Underside of a 45 g toy quadcopter: it carries the circuit board and houses the battery. Datum: floor under centre, x forward, y left, z up; mm.
- Lower frame above z 15.8: ribbed 1.6 sockets at (26.5, 5.5), (-26.5, 5.5), (5.5, -26.5); 1.4 screws 26.5 out on x, y; star-shaped opening, tips 23.5 out on x, y, flanks R26.6 about the rotors.
- Rotors (±34, ±34), in guard rings with bores R22.5; the frame's diagonal arms hang to z 15 as far as R24.8: keep clear.
- Board underside z 14.8: 1.4 x 5 screws ±(-5.8, 17.6); holes (17, 8.6), (-17, 6); receivers 6.8 wide look outward below each point; lamps (±9.2, ±18.4); barometer foam 6 x 5 at (9.2, 0); power switch on top at (3.2, 0), pressed from above; two 1.6 leads at x 18.9, y -7.8, -5.2.
- Cell 31.5 x 20 x 7.5, centre x 0.6, underside z 2.2; foam above, and 1.1 behind. Connector 3.6 thick, 6.2 wide, y 13.4; its socket hangs on the board's leads and passes the box's roof.
- Door z 0.8 to 2.2; 1 mm pin along y at x 19.2, z 2.8, head y 12.4, knurl 1.3; barb 3 wide, y 7.3, z 2.8, rear.
- 1 m falls. 100,000 yearly.

One moulding does both jobs: a star-shaped pan for the board, and under it a box for the battery. They share a 0.9 mm floor. The star and the box's hollow flanks keep out of the rotor bores. Polypropylene takes the falls.

Walls hang from the box's roof at both ends of the cell, and the one behind its foam has buttresses. A divider keeps the connector in a channel 4.15 mm wide. It reaches down to z 2.2, where it also stops the door.

The pin's knurl needs solid material, so a lug fills the front left corner; it is cored from above to avoid a thick lump. The two pin seats and the catch window lie across the mould's opening and need three slides. The receivers' notches are open at the rim, with edges leaning 3°, and need none.

A fork 1.3 mm wide pinches the 1.6 mm battery leads and takes their pull off the solder. Three unequally placed pegs allow one position only.

The part in build123d (millimetres):

```python
"""Belly cover."""

import functools
import math
from build123d import *

ROTOR = 34  # x and y of each rotor axis
HEIGHT = 26
WALL = 0.9  # of the polypropylene mouldings
DRAFT, CORE_DRAFT = 1, 0.6
SHUT_OFF = 3  # draft of a window's edges, where the mould's halves shut on each other
QUARTERS = (0, 90, 180, 270)  # turns about z: front, left, rear, right
UP = (Align.CENTER, Align.CENTER, Align.MIN)
DOWN = (Align.CENTER, Align.CENTER, Align.MAX)
RING_BOTTOM = 15.8
PLAY = 0.2  # across the hinge pin's head and the barometer's foam: twice the moulding tolerance
STEM_X = 3.2
POWER_LEAD_D = 1.6
SCREW_L = 5
PILOT_D, CLEAR_D, BOSS_D = 1.1, 1.6, 3.2
TIP_ROOM = 0.5  # beyond a screw's tip
BODY_SCREW = 26.5  # from the centre, in each point of the star
SCREW_SEAT = RING_BOTTOM - WALL
BELLY_PEGS = [(26.5, 5.5), (-26.5, 5.5), (5.5, -26.5)]  # unequal, so the belly cover goes on one way only
BELLY_PEG_D, BELLY_PEG_TOP = 1.4, 17.9
PAN_R, PAN_TIP, PAN_CORNER = 25, 23.4, 3
PAN_DRAFT = 4
PAN_BOTTOM = 10.75
PAN_FLOOR = PAN_BOTTOM + WALL
EAR_W, EAR_END = 15, 29
EYE_W, EYE_SILL = 7.4, 12.2  # a receiver's window, in each point of the star
BAY_END, BAY_W = 21.8, 21.4  # inside, at the mouth
BAY_SIDE, BAY_FLANK_R = 15.6, 26.7  # on the left it widens into a channel for the connector
BAY_BOTTOM = 0.8
BAY_CORNER = 1
DIVIDER_Y, DIVIDER_L = 11, 22  # between cell and connector
STOP_T, STOP_BOTTOM = 1.2, 5.2  # walls at the cell's ends
FRONT_STOP_Y, REAR_STOP_Y = 7, (-5, 7.5)
FORK_GAP, FORK_TOP = 1.3, 13.7  # pinches the board's battery leads
LAMPS = [(9.2, 18.4), (9.2, -18.4), (-9.2, 18.4), (-9.2, -18.4)]
BAROMETER_AT = (9.2, 0)
FENCE_T, FENCE_H = 0.8, 1  # round the barometer's foam
DOOR_T = 1.4
DOOR_TOP = BAY_BOTTOM + DOOR_T
HINGE_D = 1
HINGE_PLAY = 0.2
HINGE_HEAD = (1.8, 0.4)
HINGE_SEAT = 1.1
HINGE_X, HINGE_Y, HINGE_Z = 19.2, 12.4, DOOR_TOP + (HINGE_D + HINGE_PLAY) / 2  # y: the seat of the head
LUG_X, LUG_Y, LUG_TOP = 17, 9.9, 4.6  # fills the bay's corner round the knurl
LUG_POCKET_L = 4.8
LATCH_CATCH = 2.8
LATCH_TOP = 5
BARB_Y = 7.3
BARB_W = 3
BARB_PLAY = 0.25
BOARD_Z, BOARD_T = 14.8, 0.8
BOARD_TOP = BOARD_Z + BOARD_T
BOARD_SCREWS = [(-5.8, 17.6), (5.8, -17.6)]
BOARD_PEGS = [(17, 8.6), (-17, 6)]  # unequal, so the board goes on one way only
BOARD_PEG_D = 1.4
BOARD_REST = (STEM_X, 0)  # a post under the power switch
RECEIVER_W = 6.8
SUPPLY_X = 18.9
SUPPLY_PADS = [(SUPPLY_X, -7.8), (SUPPLY_X, -5.2)]  # minus, plus
FOAM = (6, 5, 3)
FOAM_CORNER = 1
CELL_L = 31.5
CELL_X = 0.6
CELL_HEAD, CELL_FOOT = CELL_X - CELL_L / 2, CELL_X + CELL_L / 2
HEAD_GAP = 1.1
BT_W = 6.2


def tan(degrees):
    return math.tan(math.radians(degrees))


def rounded_rectangle(x0, x1, y0, y1, r):
    with BuildSketch() as outline:
        with Locations(((x0 + x1) / 2, (y0 + y1) / 2)):
            RectangleRounded(x1 - x0, y1 - y0, r)
    return outline.sketch


def drafted(sketch, z0, z1, taper):
    """A sketch raised or sunk from z0 to z1, narrowing by taper."""
    with BuildPart() as solid:
        extrude(Pos(0, 0, z0) * sketch, z1 - z0)
        draft(solid.faces().filter_by(lambda f: f.bounding_box().size.Z > 0.1), Plane((0, 0, z0), z_dir=(0, 0, z1 - z0)), taper)
    return solid.part


def rib(thick, long, high):
    """A rib that stands on z = 0 or hangs from it, with a lead-in round its tip."""
    with BuildPart() as block:
        Box(thick, long, abs(high), align=UP if high > 0 else DOWN)
        chamfer(block.edges().group_by(Axis.Z)[-1 if high > 0 else 0], 0.3)
    return block.part


def pin(d, root, tip, taper=0):
    """An upright pin, spigot or boss, d across at its chamfered tip."""
    way = math.copysign(1, tip - root)
    with BuildPart() as peg:
        with BuildSketch(Plane.XZ):
            Polygon((0, root), (d / 2 + abs(tip - root) * tan(taper), root), (d / 2, tip - way * 0.3), (d / 2 - 0.3, tip), (0, tip), align=None)
        revolve(axis=Axis.Z)
    return peg.part


def socket_hole(d, mouth, floor, lead_in=0.3, floor_d=None):
    """An upright hole with a lead-in at its mouth."""
    way = math.copysign(1, floor - mouth)
    with BuildPart() as hole:
        with BuildSketch(Plane.XZ):
            Polygon((0, mouth), (d / 2 + lead_in, mouth), (d / 2, mouth + way * lead_in), ((floor_d or d) / 2, floor), (0, floor), align=None)
        revolve(axis=Axis.Z)
    return hole.part


def screw_hole(mouth, floor, d=PILOT_D):
    return socket_hole(d, mouth, floor, 0.2, d - 2 * abs(floor - mouth) * tan(CORE_DRAFT))


def rotor_grid():
    return GridLocations(2 * ROTOR, 2 * ROTOR, 2, 2)


def star(flank_r, tip, corner):
    """The four-pointed outline between the rings."""
    with BuildSketch() as outline:
        Rectangle(2 * tip, 2 * tip)
        with rotor_grid():
            Circle(flank_r, mode=Mode.SUBTRACT)
        fillet(outline.vertices(), corner)
    return outline.sketch


def body_screws():
    return [Rot(0, 0, q) * Pos(BODY_SCREW, 0, 0) for q in QUARTERS]


def pan(inset):
    """The star-shaped pan of the belly cover; with inset, the room in it."""
    with BuildPart() as solid:
        add(drafted(star(PAN_R + inset, PAN_TIP - inset, PAN_CORNER - inset), RING_BOTTOM, PAN_BOTTOM + inset, PAN_DRAFT))
        fillet(solid.edges().group_by(Axis.Z)[0], 1.3 - inset)
    return solid.part


def bay_outline(outset):
    """The battery bay in plan: the cell's room, and the connector's channel between the left rings."""
    with BuildSketch() as outline:
        with Locations((0, -BAY_W / 2 - outset)):
            Rectangle(2 * (BAY_END + outset), BAY_W / 2 + BAY_SIDE + 2 * outset, align=(Align.CENTER, Align.MIN))
        with Locations((ROTOR, ROTOR), (-ROTOR, ROTOR)):
            Circle(BAY_FLANK_R - outset, mode=Mode.SUBTRACT)
        fillet(outline.vertices(), BAY_CORNER + outset)
    return outline.sketch


def bay_rib(x0, x1, y0, y1, bottom):
    """A wall that hangs from the bay's roof, with a lead-in round its edge."""
    with BuildPart() as wall:
        add(drafted(rounded_rectangle(x0, x1, y0, y1, 0.38), PAN_BOTTOM, bottom, CORE_DRAFT))
        chamfer(wall.edges().group_by(Axis.Z)[0], 0.2)
    return wall.part


def catch_window():
    """The window in the bay's rear wall; the door's barb rests on its sill."""
    with BuildPart() as window:
        with BuildSketch(Plane.YZ.offset(0.3 - BAY_END)):
            with Locations((BARB_Y, LATCH_CATCH - BARB_PLAY)):
                RectangleRounded(BARB_W + 1, LATCH_TOP - LATCH_CATCH + 2 * BARB_PLAY, 0.3, align=(Align.CENTER, Align.MIN))
        extrude(amount=-2)
    return window.part


@functools.cache
def eye_windows():
    """A notch in each point of the pan, through which a receiver looks outward."""
    with BuildPart() as windows:
        with PolarLocations(0, 4):
            add(drafted(rounded_rectangle(PAN_TIP - 2.2, PAN_TIP + 0.3, -EYE_W / 2, EYE_W / 2, 0.3), RING_BOTTOM, EYE_SILL, SHUT_OFF))
    return windows.part


@functools.cache
def lug_pocket():
    """The room over the hinge's lug, which is cored from above, past the board's post, and opens into the bay."""
    lean = (BOARD_Z - LUG_TOP) * tan(SHUT_OFF)
    with BuildSketch() as plan:
        with Locations((LUG_X - lean, LUG_Y - lean)):
            Rectangle(LUG_POCKET_L, BAY_SIDE, align=(Align.MIN, Align.MIN))
        with Locations((ROTOR, ROTOR)):
            Circle(BAY_FLANK_R + 0.1, mode=Mode.SUBTRACT)
        fillet(plan.vertices(), lean + 0.1)
    return drafted(plan.sketch, BOARD_Z, LUG_TOP, SHUT_OFF)


def hinge_holes():
    """The seats of the door's pin: sunk for its head in the lug, plain in the right wall."""
    with BuildPart() as holes:
        with Locations(Location((HINGE_X, 0, HINGE_Z), (-90, 0, 0))):
            add(socket_hole(HINGE_SEAT, HINGE_Y, LUG_Y - 0.1, 0.15))
            add(socket_hole(HINGE_HEAD[0] + PLAY, HINGE_Y + 2, HINGE_Y, 0.1))
            add(socket_hole(HINGE_SEAT, -BAY_W / 2 - WALL - 0.1, 0.1 - BAY_W / 2, 0.15))
    return holes.part


def board_pilots():
    with BuildPart() as pilots:
        with Locations(*BOARD_SCREWS):
            add(screw_hole(BOARD_Z, BOARD_TOP - SCREW_L - TIP_ROOM))
    return pilots.part


front_stop, rear_stop = CELL_FOOT + 0.05, CELL_HEAD - HEAD_GAP
with BuildPart() as bay:
    add(drafted(bay_outline(0), BAY_BOTTOM, PAN_BOTTOM, DRAFT))
    # a wall for the pouch's foot, a buttressed one for the pad on its head, and the divider, which also stops the shut door
    add(bay_rib(front_stop, front_stop + STOP_T, -BAY_W / 2 - 0.6, FRONT_STOP_Y, STOP_BOTTOM), mode=Mode.SUBTRACT)
    add(bay_rib(rear_stop - STOP_T, rear_stop, *REAR_STOP_Y, STOP_BOTTOM), mode=Mode.SUBTRACT)
    with Locations((0, sum(REAR_STOP_Y) / 2)), GridLocations(0, 6, 1, 2):
        add(bay_rib(rear_stop - STOP_T - 1.4, rear_stop - 0.3, -WALL / 2, WALL / 2, STOP_BOTTOM + 0.5), mode=Mode.SUBTRACT)
    add(bay_rib(-DIVIDER_L / 2, DIVIDER_L / 2, DIVIDER_Y - WALL / 2, DIVIDER_Y + WALL / 2, DOOR_TOP), mode=Mode.SUBTRACT)
    add(drafted(rounded_rectangle(LUG_X, BAY_END + 1, LUG_Y, BAY_SIDE, 0.3), PAN_BOTTOM, BAY_BOTTOM, CORE_DRAFT), mode=Mode.SUBTRACT)
with BuildPart() as cover:
    add(pan(0))
    add(drafted(bay_outline(WALL + 0.1), PAN_FLOOR, BAY_BOTTOM, DRAFT))
    # ears for the body screws, with lips that enter the frame's opening and pegs that press into its floor
    with BuildSketch(Plane.XY.offset(SCREW_SEAT)):
        with PolarLocations(0, 4):
            add(rounded_rectangle(PAN_TIP - 4, EAR_END, -EAR_W / 2, EAR_W / 2, 2.5))
    extrude(amount=WALL)
    add(pan(WALL), mode=Mode.SUBTRACT)
    add(eye_windows(), mode=Mode.SUBTRACT)
    with PolarLocations(PAN_TIP - WALL / 2, 4), GridLocations(0, (EAR_W + EYE_W) / 2, 1, 2), Locations((0, 0, RING_BOTTOM)):
        add(rib(WALL, (EAR_W - EYE_W) / 2 - 1, WALL))
    with Locations(*BELLY_PEGS):
        add(pin(BELLY_PEG_D, RING_BOTTOM, BELLY_PEG_TOP, CORE_DRAFT))
    with Locations(*body_screws()):
        Cylinder(CLEAR_D / 2, HEIGHT, align=UP, mode=Mode.SUBTRACT)
    # posts and pegs for the board
    with Locations(*BOARD_SCREWS):
        add(pin(BOSS_D, PAN_FLOOR, BOARD_TOP - SCREW_L - TIP_ROOM - WALL))
    for places, d in ((BOARD_SCREWS, BOSS_D), ([*BOARD_PEGS, BOARD_REST], BOARD_PEG_D + 0.8)):
        with Locations(*[(x, y, PAN_FLOOR) for x, y in places]):
            Cone(d / 2 + 0.05, d / 2, BOARD_Z - PAN_FLOOR, align=UP)
    with Locations(*BOARD_PEGS):
        add(pin(BOARD_PEG_D, BOARD_Z, BOARD_TOP + 0.5))
    add(board_pilots(), mode=Mode.SUBTRACT)
    add(bay.part, mode=Mode.SUBTRACT)
    add(lug_pocket(), mode=Mode.SUBTRACT)
    # fence that holds the barometer's foam without glue
    with BuildSketch(Plane.XY.offset(PAN_FLOOR)):
        with Locations(BAROMETER_AT):
            for grown, mode in ((PLAY / 2 + FENCE_T, Mode.ADD), (PLAY / 2, Mode.SUBTRACT)):
                RectangleRounded(FOAM[0] + 2 * grown, FOAM[1] + 2 * grown, FOAM_CORNER + grown, mode=mode)
    extrude(amount=FENCE_H)
    # strain relief: the battery socket passes an opening in the roof, and its leads are drawn sideways into a fork that pinches them
    fork_end, fork_mouth, cheek = SUPPLY_PADS[0][1] - POWER_LEAD_D / 2 - 0.3, -RECEIVER_W / 2 - 0.6, FORK_GAP / 2 + WALL
    add(drafted(rounded_rectangle(SUPPLY_X - cheek, SUPPLY_X + cheek, fork_end - WALL, fork_mouth, 0.6), PAN_FLOOR, FORK_TOP, DRAFT))
    with BuildSketch(Plane.XY.offset(PAN_BOTTOM)) as way:
        add(rounded_rectangle(front_stop + STOP_T + 0.1, BAY_END - 0.25, -BT_W / 2 - 0.3, BT_W / 2 + 0.3, 0.3))
        add(rounded_rectangle(SUPPLY_X - FORK_GAP / 2, SUPPLY_X + FORK_GAP / 2, fork_end, 0, 0.6))
        fillet(way.vertices().filter_by(lambda v: abs(abs(v.X - SUPPLY_X) - FORK_GAP / 2) < 0.01 and abs(v.Y + BT_W / 2 + 0.3) < 0.01), 0.2)
    extrude(amount=FORK_TOP - PAN_BOTTOM, mode=Mode.SUBTRACT)
    with Locations(*[(x, y, PAN_BOTTOM) for x, y in LAMPS]):
        Cylinder(1.1, WALL, align=UP, mode=Mode.SUBTRACT)
    add(catch_window(), mode=Mode.SUBTRACT)
    add(hinge_holes(), mode=Mode.SUBTRACT)

result = cover.part
```
